This is the pivot of a drone arm that folds through 90° by hand. Measured from the outer face of the fork's near ear, the ears span 0 to 6 mm and 20 to 26 mm, both bored 8.00 mm. Between them turns a tongue with two flanged bronze bushes bored 8.03 mm. Lift loads the pivot with up to 3.7 kN across its axis. A stack of disc springs, 16 mm outside, 8.2 mm bore and 3.7 mm high when squeezed, lies against the far ear; the pivot must keep it squeezed with an adjustable 4 kN, so that friction brakes the arm. There is 20 mm of free room beyond each ear, and rain and grit get in. Plan for 360 a year.

The part is both a shear pin and a tie bolt. Stainless 420, turned from bar and passivated, suits the wet.

The 7.96 mm shank takes 3.7 kN in double shear at 37 MPa. Under the 12 mm head a 5.4 mm long land is 8.04 mm across and presses into the near ear. The pin therefore can't turn there, and the bronze bushes do the turning.

The shank runs on to 29 mm, so it centres the disc springs, whose loaded stack ends at 29.7 mm. The 0.7 mm left over keeps the washer off the shoulder and lets the nut go on squeezing the springs.

From there an M6 thread runs to 40 mm, with room for a washer and a lock nut. It is the weakest section: 4 kN over 20.1 mm² is 199 MPa. The lock nut holds the friction setting while the arm swings.

The model, in FreeCAD:

```python
"""Hinge pin."""

import FreeCAD as App
import Part
from FreeCAD import Vector

LEAD_IN = 0.5
PRESS = 0.04  # interference of turned pieces in reamed holes
BOTTOM_RIB_W = 26
PIVOT_D = 8
PIN_HEAD_D = 12
PIN_HEAD_T = 2
PIN_M = 6


def turned(*corners):
    """A profile of (radius, z) corners, revolved about z."""
    points = [Vector(r, 0, z) for r, z in corners]
    face = Part.Face(Part.makePolygon(points + points[:1]))
    return face.revolve(Vector(0, 0, 0), Vector(0, 0, 1), 360)


PIVOT_PIN_R = PIVOT_D / 2 - 0.02
PIN_SHANK_L, PIN_L = BOTTOM_RIB_W + 3, 40
PIN_END = [(PIN_M / 2 - 0.7, PIN_L), (PIN_M / 2, PIN_L - 0.7), (PIN_M / 2, PIN_SHANK_L), (PIVOT_PIN_R - LEAD_IN, PIN_SHANK_L), (PIVOT_PIN_R, PIN_SHANK_L - LEAD_IN)]
PIN_SEAT = [(PIVOT_PIN_R, 5.6), ((PIVOT_D + PRESS) / 2, 5.4), ((PIVOT_D + PRESS) / 2, 0)]  # tight in the near ear, so that the bushes do the turning

pin = turned((0, PIN_L), *PIN_END, *PIN_SEAT, (PIN_HEAD_D / 2, 0), (PIN_HEAD_D / 2, -PIN_HEAD_T), (0, -PIN_HEAD_T))

result = pin
Part.show(result)
```
